- Main spindle of a milling machine: holds CAT50 tools and turns at up to 7,500 rpm. Heights are in mm above the gauge line.
- Holder: taper 7:24, 69.85 mm at 0, 101.75 long; nose 128.57 mm; two drive keys 25.4 mm wide.
- Gripper: 37.2 mm outside, its claws backed at 130 to 134. Pushed 7.5 mm down, it opens within 45 mm.
- Disc springs: 50 mm outside, at 200 to 564, pulling a 25 mm drawbar with 18 kN.
- Ball bearings, bore 90, at 64-112 and 192-240, with an M90 x 2 nut above. Roller bearing, bore 80, at 434-456.
- Encoder wheel and belt pulley, bore 75, at 456-573, with an M75 x 2 nut above. The pulley has two keys, 14 x 9 x 50.
- Load: 460 N m briefly; the belt pulls 9 kN sideways at 539.
- Coolant at the nose; labyrinth ring, bore 106.6, at 36-57.
- 40 a year.

Holders wear the taper thousands of times, while the shaft behind it needs a tough core. So it is turned from 20MnCr5, with nose and bearing seat case-hardened. Taper and seats are ground in one holding, to run true together.

- **Outside:** the diameters step down from the nose, 128.57, 106, 90, 80 and 75 mm, so every bearing and wheel slides on from the top.
- **Gripper bore:** 37.3 mm keeps the claws shut. Below 130 mm it widens to 45, where they open after their 7.5 mm.
- **Spring bore:** 51 mm from 200 mm up. Its floor takes the 18 kN; a 26 mm hole lets the drawbar through.
- **Pulley seat:** two opposite keyseats keep the balance. They leave 6.5 mm of wall. Counted as a 64/51 mm tube, it sees 460,000 / 30,700 = 15 N/mm² in torsion.
- **Belt pull:** just above the roller bearing the 75/51 mm section bends with 9,000 x 83 / 32,600 = 23 N/mm².

The part in build123d (millimetres):

```python
"""Spindle shaft."""

import math
from collections import namedtuple
from build123d import *

UP = (0, 0, 1)
RIGHT = (1, 0, 0)
BACK = (0, 1, 0)
BOTH = (1, -1)
CUT = Mode.SUBTRACT
HOME = Location()
SKETCH_PLANES = {"X": (Plane.YZ, RIGHT), "Y": (Plane.XZ, BACK), "Z": (Plane.XY, UP)}
TIGHT = 0.02  # interference of a bearing seat
CLEARANCE = {3: 3.4, 4: 4.5, 5: 5.5, 6: 6.6, 8: 9, 10: 11, 12: 13.5, 16: 17.5, 24: 26}
G1_8, G1_4, G3_8, G1_2 = 9.73, 13.16, 16.66, 20.96  # pipe threads, ISO 228
PITCH = {3: 0.5, 4: 0.7, 5: 0.8, 6: 1, 8: 1.25, 10: 1.5, 12: 1.75, 16: 2, 24: 3, G1_8: 0.907, G1_4: 1.337, G3_8: 1.337, G1_2: 1.814}
CAP_HEAD = {4: (7, 4, 3), 5: (8.5, 5, 4), 6: (10, 6, 5), 8: (13, 8, 6), 10: (16, 10, 8), 12: (18, 12, 10), 16: (24, 16, 14), 24: (36, 24, 19)}
GAUGE_D, TAPER_L, NOSE_D, KEY_W, KEY_H, KEY_INNER, KEY_R = 69.85, 101.75, 128.57, 25.4, 12.5, 38.2, 4.5
TAPER_END_D = GAUGE_D - TAPER_L * 7 / 24
SPINDLE_BEARING = (90, 140, 24)
TAIL_BEARING = (80, 125, 22)
SPINDLE_L = 600
FRONT_BEARINGS = (64, 88)
REAR_BEARINGS = (192, 216)
TAIL_BEARING_Z = 434
PULLEY_SEAT = 75
PRELOAD_Z = REAR_BEARINGS[1] + SPINDLE_BEARING[2]
ENCODER_Z = TAIL_BEARING_Z + TAIL_BEARING[2]
NOSE_CAP_Z = 36
GRIP_BORE = 37.3
SPRING_SEAT = 200
SPRING_BORE = 51
GRIPPER_ZS = (127, 182)
EMPTY_RISE = 2
PULLEY_Z = 505
PULLEY_W = 68
KEY_SIZE = (14, 9)
KEY_DEPTH = 5.5
PULLEY_KEY_L = 50


def point(at, p=(0, 0, 0)):
    """A point of the frame at, in the frame that holds it."""
    return tuple(round(v, 10) for v in (at * Pos(*p)).position)


def direction(at, way):
    return tuple(round(a - b, 10) for a, b in zip(point(at, way), point(at)))


def flipped(p):
    return (-p[0], p[1], p[2])


def grid(xs, ys, zs):
    return [(x, y, z) for x in xs for y in ys for z in zs]


def pair(half, middle=0):
    return (middle - half, middle + half)


def tan(angle):
    return math.tan(math.radians(angle))


def oblong(u0, u1, v0, v1, r=0):
    return [(u0, v0, r), (u1, v0, r), (u1, v1, r), (u0, v1, r)]


def outline(points):
    """A sketch through corners (u, v) or (u, v, radius)."""
    corners = []
    for before, here, after in zip(points[-1:] + points[:-1], points, points[1:] + points[:1]):
        p, r = Vector(here[:2]), here[2] if len(here) > 2 else 0
        a, b = (Vector(before[:2]) - p).normalized(), (Vector(after[:2]) - p).normalized()
        half = math.radians(a.get_angle(b)) / 2
        corners.append([p + a * (r / math.tan(half)), p + (a + b).normalized() * (r / math.sin(half) - r), p + b * (r / math.tan(half))] if r else [p])
    edges = []
    for corner, following in zip(corners, corners[1:] + corners[:1]):
        if len(corner) == 3:
            edges.append(Edge.make_three_point_arc(*corner))
        if (corner[-1] - following[0]).length > 1e-6:
            edges.append(Edge.make_line(corner[-1], following[0]))
    return Face(Wire(edges))


def extrusion(axis, points, start, end):
    plane, way = SKETCH_PLANES[axis]
    return Solid.extrude(Pos(Vector(way) * start) * plane.location * outline(points), Vector(way) * (end - start))


def blocks(*extents, r=0, axis="Z", mode=Mode.ADD):
    """Boxes (x0, x1, y0, y1, z0, z1), their edges along the axis rounded by r."""
    k = 2 * "XYZ".index(axis)
    add([extrusion(axis, oblong(*e[:k], *e[k + 2:], r), *e[k:k + 2]) for e in extents], mode=mode)


def turned(profile, mode=Mode.ADD):
    """Revolves (radius, z) about Z."""
    add(Solid.revolve(Plane.XZ.location * outline(profile), 360, Axis.Z), mode=mode)


def chamfered_steps(start, steps, lead, outward):
    """(radius, z) along steps (diameter, up to z); each edge that stands proud is chamfered, but not the edges of a groove."""
    sizes, profile = [-math.inf, -math.inf, *(outward * d for d, _ in steps), -math.inf, -math.inf], []
    for k, ((d, end), z) in enumerate(zip(steps, [start, *(end for _, end in steps)]), 2):
        beside = [sizes[k + s] if sizes[k + s] > sizes[k] else max(sizes[k + s], sizes[k + 2 * s]) for s in (-1, 1)]
        first, last = (min(lead, round((sizes[k] - other) / 4, 1)) if sizes[k] - other > 1 else 0 for other in beside)
        profile += dict.fromkeys([(d / 2 - outward * first, z), (d / 2, z + first), (d / 2, end - last), (d / 2 - outward * last, end)])
    return profile


def journals(start, *steps, lead=1):
    """A turned shaft along Z."""
    turned([(0, start), *chamfered_steps(start, steps, lead, 1), (0, steps[-1][1])])


def keyseat(d, z, length, side=1):
    """The seat of a round-ended key in a shaft along Z."""
    blocks((side * (d / 2 - KEY_DEPTH), side * d, *pair(KEY_SIZE[0] / 2), z, z + length), r=KEY_SIZE[0] / 2, axis="X", mode=CUT)


def core_size(d, pitch):
    """The stock drill for a thread."""
    return round(d - pitch, 1) if d - pitch <= 13 else round(2 * (d - pitch)) / 2


def drill_point(d, depth, angle=140):
    return [(d / 2, depth), (0, depth + d / 2 * tan(90 - angle / 2))]


def tapped_end(d, depth, pitch):
    return [(d / 2, depth), (core_size(d, pitch) / 2, depth), *drill_point(core_size(d, pitch), depth + 2 * pitch)]


def drills(profile, way, spots):
    drill = Solid.revolve(Plane.XZ.location * outline(profile), 360, Axis.Z)
    return [Plane(p, z_dir=way).location * drill for p in spots]


class Screws(namedtuple("Screws", "head d length grip way spots sunk", defaults=(0,))):
    """A set of like screws. spots lie under the heads, way is where they point, grip is what they clamp, sunk a counterbore's depth."""

    def placed(self, at):
        return self._replace(way=direction(at, self.way), spots=[point(at, p) for p in self.spots])

    def left(self):
        return self._replace(way=flipped(self.way), spots=[flipped(p) for p in self.spots])

    def threads(self, at=HOME):
        """The tapped holes that a bought piece in the frame at has for them."""
        own = self.placed(at.inverse())
        return [thread(False, self.d, PITCH[self.d], *(tuple(Vector(p) + Vector(own.way) * s) for s in (self.grip, self.length + 0.6 * self.d))) for p in own.spots]


def thread(male, d, pitch, start, end):
    """start and end: points, or heights on the Z axis."""
    start, end = (list(p) if isinstance(p, tuple) else [0, 0, p] for p in (start, end))
    return {"male": male, "d": d, "pitch": pitch, "from": start, "to": end}


def screw_holes(at, *sets, clearance=CLEARANCE):
    """Drills the piece that stands in the frame at: clearance within the screws' grip, tapped two pitches past their tips beyond it."""
    tools = []
    for s in sets:
        s = s.placed(at.inverse())
        clear, seat = clearance[s.d] / 2, CAP_HEAD[s.d][0] / 2 + 1
        mouth = [(0, -s.sunk), (seat, -s.sunk), (seat, 0)] if s.sunk else [(0, 0)]
        tools += drills([*mouth, (clear, 0), (clear, s.grip), (s.d / 2, s.grip), *tapped_end(s.d, s.length + 2 * PITCH[s.d], PITCH[s.d])], s.way, s.spots)
    add(tools, mode=CUT)


DRIVE_KEY_SCREWS = Screws("Cap", 10, 25, 2 * KEY_H - 11, UP, grid(pair(50), [0], [11 - KEY_H]), 11)

pulley_top = PULLEY_Z + PULLEY_W
with BuildPart() as shaft:
    journals(0, (NOSE_D, NOSE_CAP_Z - 1), (106, FRONT_BEARINGS[0]), (89.2, FRONT_BEARINGS[0] + 3), (SPINDLE_BEARING[0] + TIGHT, PRELOAD_Z - 2), (87, PRELOAD_Z + 2), (90, PRELOAD_Z + 23), (87, TAIL_BEARING_Z),
             (79.2, TAIL_BEARING_Z + 3), (TAIL_BEARING[0] + TIGHT, ENCODER_Z - 1), (PULLEY_SEAT, pulley_top - 2), (72, pulley_top + 2), (PULLEY_SEAT, pulley_top + 22), (71, SPINDLE_L))
    turned([(0, 0), (GAUGE_D / 2, 0), (TAPER_END_D / 2, TAPER_L), (22.5, TAPER_L + 2), (22.5, 126), (GRIP_BORE / 2, 130), (GRIP_BORE / 2, GRIPPER_ZS[1] + EMPTY_RISE), (13, GRIPPER_ZS[1] + EMPTY_RISE), (13, SPRING_SEAT),
            (SPRING_BORE / 2, SPRING_SEAT), (SPRING_BORE / 2, SPINDLE_L - 1), (SPRING_BORE / 2 + 1, SPINDLE_L), (0, SPINDLE_L)], CUT)
    blocks(*((s * KEY_INNER, s * 70, *pair(KEY_W / 2), -KEY_H, KEY_H) for s in BOTH), r=KEY_R, axis="X", mode=CUT)
    for side in BOTH:  # two keys keep the balance
        keyseat(PULLEY_SEAT, PULLEY_Z + 2, PULLEY_KEY_L, side)
    screw_holes(HOME, DRIVE_KEY_SCREWS)

result = shaft.part
```
